- The stiff inner layer of a rear service hatch on a show figure. A foam pad is glued to its outer face.
- Datum: the opening's centre line; heights are from its lower edge.
- Opening: 340 wide, 430 high, corners of radius 20. A rubber sponge strip, 10 mm deep, fills the outer 4 mm all round, squeezed from 6.
- Four M5 screws go into steel tabs at 150 mm each side, at heights 70 and 282.
- Two steel tubes, 16 mm in diameter, pass through at 108 mm each side, height 395. They carry a foam drum that comes off with the hatch.
- Load: 150 N straight outward on the drum; its weight rests on the tubes.
- One person lifts the hatch off. Damp inside.
- 20 a year.

The tubes carry the drum, so this sheet only has to keep the foam flat and pass a pull of 150 N into four screws. The drum sits above them, so a pull at its middle puts 150 x 325 / 212 / 2 = 115 N on each of the upper two. I take aluminium 5052, 2 mm thick, which needs no paint in damp air. How far it bends above those screws, with its foam, is to be tested. It is laser-cut flat, with no bends.

The outline is 332 x 422 mm, which leaves 4 mm all round for the sponge strip. A window of 240 x 320 mm brings the mass from about 0.75 to 0.34 kg. It leaves strips 46 mm wide at the sides, where the screws sit, 76 mm at the top round the tubes, and 26 mm at the bottom.

The screw holes are 6 mm for M5. The tube holes are 18 mm, 1 mm clear all round, so the hatch slides off the tubes without jamming.

CAD program (FreeCAD, mm):

```python
"""Hatch sheet, seen from behind the figure: x across from the centre line, y up, z outward.
y = 0 lies 370 mm below the opening's lower edge."""

import FreeCAD as App
import Part
from FreeCAD import Vector

SIDES = (1, -1)  # the figure's left, then its right
NECK_PLATE_Z = 640
SHELF_Z = 757
STUB_X = 108
STUB_Z = SHELF_Z + 8
TAB_SIZE = (40, 24)
HATCH_SCREW_X = 150
HATCH_SCREWS_Z = (440, NECK_PLATE_Z + TAB_SIZE[1] / 2)
HATCH_W, HATCH_Z, HATCH_SHEET, HATCH_WINDOW = 340, (370, 800), 2, (240, 320)  # the opening's width, its lower and upper edge, the sheet's thickness, the window
HATCH_SEAL = (10, 4)
CORE_D = 16


def rounded_rectangle(width, bottom, top, radius):
    """A face centred on x = 0, from bottom to top in y, with rounded corners."""
    x = width / 2 - radius
    low, high = bottom + radius, top - radius
    corners = [(x, low, 270), (x, high, 0), (-x, high, 90), (-x, low, 180)]
    arcs = [Part.makeCircle(radius, Vector(u, v, 0), Vector(0, 0, 1), a, a + 90) for u, v, a in corners]
    edges = []
    for arc, following in zip(arcs, [*arcs[1:], arcs[0]]):
        start = arc.valueAt(arc.LastParameter)
        end = following.valueAt(following.FirstParameter)
        edges += [arc, Part.makeLine(start, end)]
    return Part.Face(Part.Wire(edges))


def hatch_outline(play=0.0):
    """In (x, y), y up."""
    return rounded_rectangle(HATCH_W - 2 * play, HATCH_Z[0] + play, HATCH_Z[1] - play, 20 - play)


HATCH_SCREWS = [(-s * HATCH_SCREW_X, z) for s in SIDES for z in HATCH_SCREWS_Z]  # seen from behind
HATCH_STUBS = [(s * STUB_X, STUB_Z) for s in SIDES]


def hatch_window():
    bottom = HATCH_Z[0] + 30
    return rounded_rectangle(HATCH_WINDOW[0], bottom, bottom + HATCH_WINDOW[1], 30)


def plate(shape, thick, holes=()):
    """A laser-cut plate with round holes (x, y, d)."""
    sheet = shape.extrude(Vector(0, 0, thick))
    for x, y, d in holes:
        sheet = sheet.cut(Part.makeCylinder(d / 2, thick + 2, Vector(x, y, -1)))
    return sheet


shape = hatch_outline(HATCH_SEAL[1]).cut(hatch_window())

result = plate(shape, HATCH_SHEET, [*[(*at, 6) for at in HATCH_SCREWS], *[(*at, CORE_D + 2) for at in HATCH_STUBS]])
Part.show(result)
```
